Eight seats carry the beam of a gantry robot on two welded heads, and the heads' tops are never quite level. We need a packing piece that brings a seat to height while the beam is already lying there.

The seat's underside is flat, 153 × 60 mm. Taking the beam's centreline as X 0, it runs from X −53 to 100. Two M12 bolts go down through it into the head at X 84, 15 mm to either side of the seat's middle. The gap under a seat is 1 mm nominal and 0 to 2 mm in practice. A seat carries up to 5 kN. Fitters can slacken the bolts but not take them out, as the beam would lose its place. The hall is dry, with some oil mist. Allow for 480 a year.

The bolts stay in, so the shim needs open slots. Two slots, 13.5 mm wide, run from the bolts at X 84 out to the edge at X 100. The shim is pushed in from the opposite side, slots first, until their round ends reach the bolts.

Otherwise it covers the seat's whole 153 × 60 mm, so that 5 kN spreads to about 0.6 MPa and the seat can't rock. The corners are rounded 2 mm.

The nominal piece is 1 mm thick. Sheet comes in close, even thicknesses, so the same outline cut from other gauges covers the range up to 2 mm. Galvanised DX51D is chosen because a bare steel shim would rust between painted and aluminium faces, and paint on it would creep under the bolts. Laser cutting needs no tool and leaves the part finished.

CAD program (build123d, mm):

```python
"""Seat shim. Slotted, so that it slides under a seat whose screws are slack."""

from build123d import *

CLEAR = {5: 5.5, 6: 6.6, 8: 9, 10: 11, 12: 13.5, 16: 17.5, 20: 24}
SEAT_FROM = -53
SEAT_TO = 100
SEAT_W = 60
SHIM_T = 1  # shims of 0 to 2 mm level the seats on the welded heads
SEAT_BOLTS = [(84, -15), (84, 15)]


def oblong(x0, x1, y0, y1, r):
    return [(x0, y0, r), (x1, y0, r), (x1, y1, r), (x0, y1, r)]


def outline(points):
    """A polygon; a third number rounds that corner."""
    with BuildSketch() as sketch:
        Polygon(*[p[:2] for p in points], align=None)
        for x, y, r in (p for p in points if len(p) > 2):
            fillet(sketch.vertices().sort_by_distance((x, y, 0))[0], r)
    return sketch.sketch


with BuildPart() as shim:
    with BuildSketch():
        add(outline(oblong(SEAT_FROM, SEAT_TO, -SEAT_W / 2, SEAT_W / 2, 2)))
        with Locations(*[(x + SEAT_W / 2, y) for x, y in SEAT_BOLTS]):
            SlotCenterToCenter(SEAT_W, CLEAR[12], mode=Mode.SUBTRACT)
    extrude(amount=SHIM_T)

result = shim.part
```
